This is a crop-spraying drone's 50 litre tank, 5,000 a year. From the ground under the aircraft's middle (x aft, y right, z up): 20 mm rails at y ±187, z 195 carry it on saddles with four M5 screws each, 70 × 38 mm apart; batteries reach down to z 300 within x ±143, y ±95, and a frame to z 429; 30 mm legs run from (±179, ±106, 429) to (±320, ±248, 18), in 35 mm sockets for their top 90 mm, and their clamps reach in along the rails to x ±210; screw caps of 180 mm and 8 mm pitch sit at y ±326, z 414; pumps hang below z 160 on M5 screws at x 114 and 174, y ±80; the rear face at x 217 takes M4 at y ±45, z 276 and M5 at y ±60, z 202; an M20 outlet sits at (-44, 0, 92), facing aft, 25° down, an M12 level probe at (178, 0, 294). It holds pesticide and fertiliser through 3 g landings and must drain.

HDPE resists the chemicals, and rotational moulding forms a large hollow shape with an even wall at modest tool cost. The wall is 3 mm with generous radii, since powder bridges in sharp corners.

Two lobes rise beside the batteries and join underneath them, where the top drops to 294 mm, 6 mm clear of the packs. The lobes' floors slope 5° toward the middle, and a keel leads on to a sump at the outlet, so little liquid stays behind.

Screws can't hold in a soft 3 mm wall. Sixteen blind seats are moulded in for heat-set steel inserts, with the wall closed behind each, so no screw opens a leak path. Two larger seats take threaded rings for outlet and probe.

The filler necks are 168 mm across, with a coarse thread that leaves 1.2 mm of play a side, because each moulding shrinks a little differently. Their 134 mm mouths take a hose or can.

The part in build123d (millimetres):

```python
"""Tank."""

import functools
import math
from build123d import *

def sin(a):
    return math.sin(math.radians(a))


def cos(a):
    return math.cos(math.radians(a))


def tan(a):
    return math.tan(math.radians(a))


def corners(x, y):
    return [(x, y), (-x, y), (-x, -y), (x, -y)]


SIDES = (-1, 1)
X, Y, Z = Vector(1, 0, 0), Vector(0, 1, 0), Vector(0, 0, 1)
UP = (Align.CENTER, Align.CENTER, Align.MIN)
PITCH = {3: 0.5, 4: 0.7, 5: 0.8, 6: 1, 8: 1.25, 10: 1.5, 12: 1.5, 20: 1.5}  # ISO metric; M12 and M20 are fine
SQUEEZED = 1.2
FRAME_Z = 463
BELLY_T = 1.5
BELLY_Z = FRAME_Z - SQUEEZED - BELLY_T
CRADLE_BOX = 30
PAD_T = 2
PAD_SQUEEZE = 0.5
CRADLE_TOP = BELLY_Z - PAD_T + PAD_SQUEEZE
LEG_TOP = (179, 106, CRADLE_TOP - CRADLE_BOX)
LEG_SPLAY = 26
RAIL_Z = 195
RAIL_D = 20
RAIL_X, RAIL_Y = (v + (LEG_TOP[2] - RAIL_Z) * tan(LEG_SPLAY) * sin(45) for v in LEG_TOP[:2])
SADDLE_SCREWS = corners(35, 19)
TANK_END_Y, TANK_END_R, TANK_HALF, TANK_EDGE, TANK_BLEND, TANK_STEP, TANK_FLOOR_SLOPE = 300, 165, 224, 10, 5, 8, 5
TANK_WALL = 3
TANK_WAIST, TANK_SHOULDER, TANK_DECK, TANK_PAD, TANK_BACK = 256, 424, 380, 160, 217
TANK_SADDLE, TANK_SADDLE_W = 294, 200
TANK_DIMPLE_Z, TANK_DIMPLE_R, TANK_DIMPLE_DEEP = 330, 8, 2.5
FILLER_Y, FILLER_D, FILLER_MOUTH, FILLER_TOP, FILLER_PITCH = 326, 180, 134, 414, 8
NECK_D = 168
NECK_PLAY = 1.2
THREAD_Z, THREAD_ENDS = -17, (-270, 390)  # in degrees from where the thread is at THREAD_Z
OUTLET_AT = (-44, 0, 92)
OUTLET_DIP = 25
LEVEL_AT = (178, 0, TANK_SADDLE)
OUTLET_D, LEVEL_D, FITTING_L, FITTING_RING, FITTING_R = 20, 12, 10, 2.5, 2  # they screw into heat-set rings
INSERT_D = 9
INSERT_L = 11
INSERT_R = 3
INSERT_POCKET = INSERT_L + 1
PUMP_BRACKET_SCREWS = [(x, s * 80) for x in (114, 174) for s in SIDES]
METER_Z = 276
METER_SCREWS = (-45, 45)
METER_INSERT_D = 8
BOX_Z = 202
BOX_EARS = (-60, 60)


def on(at, way):
    """A place whose z points along way."""
    return Plane(Vector(at), z_dir=way).location


def oblong(plane, length, width, r, *at):
    with BuildSketch(plane) as sketch:
        with Locations(*(at or [(0, 0)])):
            RectangleRounded(length, width, r) if r else Rectangle(length, width)
    return sketch.sketch


def outline(plane, points):
    """A polygon; a third number rounds that corner."""
    with BuildSketch(plane) as sketch:
        Polygon(*[p[:2] for p in points], align=None)
        for p in points:
            if len(p) > 2:
                fillet(sketch.vertices().sort_by_distance((*p[:2], 0))[0], p[2])
    return sketch.sketch


def symmetric(points):
    return points + [(-p[0], *p[1:]) for p in reversed(points) if p[0]]


def level(z):
    return Plane.XY.offset(z)


def turned(points, mode=Mode.ADD, at=Location()):
    """Revolves a profile of (radius, z) about the z of at."""
    plane = Plane(at)
    revolve(outline(Plane(plane.origin, plane.x_dir, -plane.y_dir), points), Axis(plane.origin, plane.z_dir), mode=mode)


def rods(feet, way, d, high, mode=Mode.ADD):
    with Locations(*[on(foot, way) for foot in feet]):
        Cylinder(d / 2, high, align=UP, mode=mode)


def holes(mouths, way, d, deep, tap=0, ream=False):
    """Drilled holes. deep: to the drill's tip; tap: the length of the thread."""
    return [dict(at=Vector(at), way=Vector(way), d=d, deep=deep, tap=tap, ream=ream) for at in mouths]


def drill(wanted):
    tools = []
    for h in wanted:
        core = (h["d"] - PITCH[h["d"]] if h["tap"] else h["d"]) / 2
        thread = [(h["d"] / 2, 0), (h["d"] / 2, h["tap"]), (core, h["tap"])] if h["tap"] else [(core, 0)]
        with BuildPart() as tool:
            turned([(0, 0), *thread, (core, h["deep"] - core / tan(59)), (0, h["deep"])], at=on(h["at"], h["way"]))
        tools.append(tool.part)
    add(tools, mode=Mode.SUBTRACT)


SADDLES = [Pos(0, s * RAIL_Y, RAIL_Z) * Rot(s * TANK_FLOOR_SLOPE, 0, 0) for s in SIDES]
OUTLET = Plane(OUTLET_AT, Y, (cos(OUTLET_DIP), 0, -sin(OUTLET_DIP))).location


def point(place, *at):
    return (place * Pos(*at)).position


def toward(place, *way):
    return point(place, *way) - place.position


def tank_plan(z, inset=0.0):
    """Round ends, joined by arcs that swell to the tank's middle."""
    r, half = TANK_END_R - inset, TANK_HALF - inset
    big = (TANK_END_Y**2 + half**2 - r**2) / (2 * (half - r))
    a = math.degrees(math.asin(TANK_END_Y / (big - r)))
    x, y = r * cos(a), TANK_END_Y + r * sin(a)
    with BuildSketch(level(z)) as plan:
        with BuildLine():
            for s in SIDES:
                ThreePointArc((s * x, -y), (s * half, 0), (s * x, y))
                ThreePointArc((x, s * y), (0, s * (TANK_END_Y + r)), (-x, s * y))
        make_face()
    return plan.sketch


def tank_wing():
    """One side above the waist, TANK_EDGE under the skin."""
    e = TANK_EDGE
    with BuildPart() as wing:
        extrude(tank_plan(TANK_WAIST + e, e), 200)
        extrude(outline(Plane.XZ, symmetric([(0, 200), (235 - e, 200), (150 - e, 450), (0, 450)])), 500, both=True, mode=Mode.INTERSECT)  # leans with the legs
        top = [(TANK_SADDLE_W / 2 + e - 3, 200), (TANK_SADDLE_W / 2 + e + 3, TANK_SHOULDER - e), (190, TANK_SHOULDER - e), (228, TANK_DECK - e), (430, TANK_DECK - e), (500, TANK_DECK - e - 70), (500, 200)]
        extrude(outline(Plane.YZ, top), 300, both=True, mode=Mode.INTERSECT)
    return wing.part


def tank_floor():
    e, middle = TANK_EDGE, RAIL_Z + (RAIL_D / 2 + TANK_EDGE) / cos(TANK_FLOOR_SLOPE) - RAIL_Y * tan(TANK_FLOOR_SLOPE)
    with BuildPart() as floor:
        extrude(tank_plan(150, e + TANK_STEP), 125)
        extrude(oblong(level(150), 2 * (204 - e), 400, 0, (0, 320)), 125, mode=Mode.INTERSECT)
        split(bisect_by=Plane((0, 0, middle), z_dir=(0, -sin(TANK_FLOOR_SLOPE), cos(TANK_FLOOR_SLOPE))), keep=Keep.TOP)
    return floor.part


def tank_belly():
    e = TANK_EDGE
    with BuildPart() as belly:
        extrude(outline(Plane.XZ, [(TANK_BACK - e, TANK_SADDLE - e), (-196, TANK_SADDLE - e), (-223, TANK_PAD + e), (TANK_BACK - e, TANK_PAD + e)]), 200, both=True)
        extrude(outline(Plane.YZ, symmetric([(0, 150), (84, 150), (144, 204), (144, 300), (0, 300)])), 300, both=True, mode=Mode.INTERSECT)
        extrude(outline(Plane.XY, [(-240, -35), (-178, -160), (178, -160), (230, -70), (230, 70), (178, 160), (-178, 160), (-240, 35)]), 300, mode=Mode.INTERSECT)
    return belly.part


def tank_keel():
    with BuildPart() as keel:
        extrude(outline(Plane.XZ, [(-215, 176), (-80, 124), (55, 130), (76, 176)]), 200, both=True)
        extrude(outline(Plane.YZ, symmetric([(0, 110), (25, 110), (112, 180), (0, 180)])), 300, both=True, mode=Mode.INTERSECT)
        extrude(outline(Plane.XY, [(-230, -35), (-168, -160), (100, -160), (100, 160), (-168, 160), (-230, 35)]), 300, mode=Mode.INTERSECT)
    return keel.part


def tank_sump():
    low, high = (point(OUTLET, 0, y, -TANK_EDGE) for y in (-16, 80))
    with BuildPart() as sump:
        extrude(outline(Plane.XZ, [(low.X, low.Z), (high.X, high.Z), (-205, high.Z)]), 100, both=True)
        extrude(outline(Plane.YZ, symmetric([(0, 70), (12, 70), (50, 180), (0, 180)])), 300, both=True, mode=Mode.INTERSECT)
    return sump.part


def swollen(core, by):
    with BuildPart() as lobe:
        add(core)
        offset(amount=by, kind=Kind.ARC)
    return lobe.part


def creases(body):
    """The edges at which two faces meet at an angle."""
    normals = {}
    for face in body.faces():
        for edge in face.edges():
            if edge.length > 0.01:
                normals.setdefault(edge, []).append(face.normal_at(edge @ 0.5))
    return [edge for edge, pair in normals.items() if pair[0].get_angle(pair[-1]) > 2]


def thread_run(section, start, angle):
    """A section of (radius, z), swept along the fillers' thread from start degrees on."""
    plane = Plane((0, 0, THREAD_Z + FILLER_PITCH * start / 360), (-sin(start), cos(start), 0), Z)
    with BuildPart() as run:
        path = plane.location * Edge.make_helix(FILLER_PITCH, FILLER_PITCH * angle / 360, NECK_D / 2)
        sweep(outline(Plane(plane.origin, plane.x_dir, -plane.y_dir), section), path, is_frenet=True)
    return run.part


@functools.cache
def tank_body(wall=0.0):
    with BuildPart() as body:
        add(swollen(tank_wing(), TANK_EDGE - wall))
        add(swollen(tank_floor(), TANK_EDGE - wall))
        turned([(0, TANK_DECK - 20), (NECK_D / 2 - wall, TANK_DECK - 20), (NECK_D / 2 - wall, FILLER_TOP - wall, 6.5 - wall), (0, FILLER_TOP - wall)], at=Pos(0, FILLER_Y, 0))
        mirror(about=Plane.XZ)
        for core in (tank_belly(), tank_keel(), tank_sump()):
            add(swollen(core, TANK_EDGE - wall))
        fillet(creases(body.part), TANK_BLEND + wall)
        dimple = TANK_END_Y + TANK_END_R + TANK_DIMPLE_R - TANK_DIMPLE_DEEP
        rods([(-60, s * dimple, TANK_DIMPLE_Z) for s in SIDES], X, 2 * (TANK_DIMPLE_R + wall), 120, Mode.SUBTRACT)
    return body.part


SADDLE_INSERTS = [saddle * on((x, y, RAIL_D / 2), -Z) for saddle in SADDLES for x, y in SADDLE_SCREWS]
PUMP_INSERTS = [on((x, y, TANK_PAD), -Z) for x, y in PUMP_BRACKET_SCREWS]
METER_INSERTS = [on((TANK_BACK, y, METER_Z), X) for y in METER_SCREWS]
BOX_INSERTS = [on((TANK_BACK, y, BOX_Z), X) for y in BOX_EARS]
TANK_INSERTS = SADDLE_INSERTS + PUMP_INSERTS + BOX_INSERTS
FITTINGS = {"Outlet": (OUTLET, OUTLET_D), "Level sensor": (Pos(*LEVEL_AT), LEVEL_D)}
TANK_POCKETS = [(place, d / 2, INSERT_POCKET, INSERT_R) for places, d in ((TANK_INSERTS, INSERT_D), (METER_INSERTS, METER_INSERT_D)) for place in places]
TANK_POCKETS += [(place, d / 2 + FITTING_RING, FITTING_L, FITTING_R) for place, d in FITTINGS.values()]
TANK_HOLES = [h for place, d in FITTINGS.values() for h in holes([point(place, 0, 0, -FITTING_L)], toward(place, 0, 0, -1), d - 2, 11)]


def neck_thread():
    root, tip = NECK_D / 2 - 0.5, FILLER_D / 2 - NECK_PLAY
    with BuildPart() as thread:
        add(thread_run([(root, -2.4), (tip, -0.9), (tip, 0.9), (root, 2.4)], THREAD_ENDS[0], THREAD_ENDS[1] - THREAD_ENDS[0]))
        for end in THREAD_ENDS:  # both ends run out into the neck
            with Locations(Rot(0, 0, end) * Pos(0, root + 0.2, THREAD_Z + FILLER_PITCH * end / 360)):
                Box(70, 10, FILLER_PITCH - 1, align=(Align.CENTER, Align.MIN, Align.CENTER), mode=Mode.SUBTRACT)
    return thread.part


def tank_skin():
    with BuildPart() as skin:
        add(tank_body())
        with Locations(*[(0, s * FILLER_Y, FILLER_TOP) for s in SIDES]):
            add(neck_thread())
    return skin.part


def tank_pockets():
    """Moulded seats for the inserts; those that take screws stay blind."""
    with BuildPart() as pockets:
        for place, r, deep, edge in TANK_POCKETS:
            turned([(0, 1), (r, 1), (r, -deep, edge), (0, -deep)], at=place)
    return pockets.part


with BuildPart() as tank:
    add(tank_skin())
    add(tank_body(TANK_WALL), mode=Mode.SUBTRACT)
    for place, r, deep, edge in TANK_POCKETS:  # the wall closes over each seat
        boss, end = r + TANK_WALL, -deep - TANK_WALL
        turned([(0, -1), (boss + 3, -1), (boss, -4), (boss, end, edge + TANK_WALL + 0.8), (0, end)], at=place)
    add(tank_pockets(), mode=Mode.SUBTRACT)
    bore = NECK_D / 2 - TANK_WALL
    for s in SIDES:  # the wall sinks a little behind the thread
        turned([(0, -6), (bore - 0.5, -6), (bore + 0.5, -9), (bore + 0.5, -23), (bore - 0.5, -27), (0, -27)], Mode.SUBTRACT, Pos(0, s * FILLER_Y, FILLER_TOP))
    rods([(0, s * FILLER_Y, FILLER_TOP) for s in SIDES], -Z, FILLER_MOUTH, 6, Mode.SUBTRACT)
    drill(TANK_HOLES)

result = tank.part
```
